The blade end of a saw spindle runs in two angular-contact bearings. The cap in front of them must clamp their outer rings and carry the seal that keeps stone slurry out.

Take the housing's front face as zero, forward positive. The bearings' bore is 100 mm and their outer rings end at -2 mm. Four M8 holes are tapped on a 122 mm circle. A 70 mm sleeve turns with the shaft from -2 to 28 mm, and a standard 70 x 90 x 10 seal runs on it. A belt pulley starts at 28 mm and overhangs the screws. A sheet guard with a 147 mm hole surrounds the cap at 15 mm.

If the bridge moves while the blade is caught, the bearings push forward with up to 11 kN. Build 150 a year.

Clamping comes first. The spigot, 99.95 mm in diameter, reaches to -2 mm and meets the outer ring, while the flange stops 0.5 mm short of the housing. All the screws' force therefore goes into the bearings and none is lost on the face.

The flange is 145 mm across, which passes the guard with 1 mm all round. It ends at 18 mm. An M8 socket head is 8 mm high, so 2 mm remains to the pulley. A jam puts 11 / 4 = 2.75 kN on each screw, about 75 MPa.

The seal goes in from behind, into a 90 mm bore, and stops against a 5 mm lip. The lip's 71 mm opening leaves half a millimetre round the sleeve, so most slurry is turned away before it reaches the rubber. The 0.5 mm gap behind the flange is a second way in: the spigot is 0.05 mm loose in the bore, so through an open gap water would creep past the outer rings. A 2 mm bead of silicone therefore goes round the spigot's root, inside the screws and clear of the spigot's end, as the cap is fitted. Pressed to 0.5 mm it spreads about 6 mm, and the screw holes start 6.5 mm from the spigot. The screws are tightened while it is wet, so that it takes none of their force, and it is laid afresh whenever the cap has been off.

It is turned from S235, with spigot and seal seat in one chucking, because the seal must run true to the bearings. The screw holes are drilled afterwards.

The part in CadQuery (millimetres):

```python
"""Front cap. Its flange stays clear of the housing, so that its spigot clamps the bearings' outer rings."""

import cadquery as cq

BEARING_7211 = (55, 100, 21)
SEAL = (70, 90, 10)
CAP_D = 145
CAP_SCREWS = 122
CAP_T = 18
CAP_SPIGOT = 2
CAP_NIP = 0.5  # the gap behind the flange; a bead of silicone seals it at fitting
CLEAR = {3: 3.4, 4: 4.5, 5: 5.5, 6: 6.6, 8: 9, 10: 11, 12: 13.5, 16: 17.5, 20: 22}  # ISO 273, medium
LEAD_IN = 0.8


spigot = BEARING_7211[1] - 0.05
cap = (
    cq.Workplane("XY", origin=(0, 0, CAP_NIP))
    .circle(CAP_D / 2)
    .extrude(CAP_T - CAP_NIP)
    .edges("%CIRCLE")
    .chamfer(LEAD_IN)
    .faces("<Z")
    .workplane()
    .circle(spigot / 2)
    .extrude(CAP_SPIGOT + CAP_NIP)
    .faces("<Z")
    .workplane()
    .cboreHole(SEAL[0] + 1, SEAL[1], CAP_T - 5 + CAP_SPIGOT)
)
cap = cap.faces("<Z").edges().chamfer(0.3)
cap = cap.edges("%CIRCLE").edges(cq.selectors.RadiusNthSelector(0)).chamfer(LEAD_IN)
cap = cap.faces(">Z").workplane().polarArray(CAP_SCREWS / 2, 45, 360, 4).hole(CLEAR[8])

result = cap
```
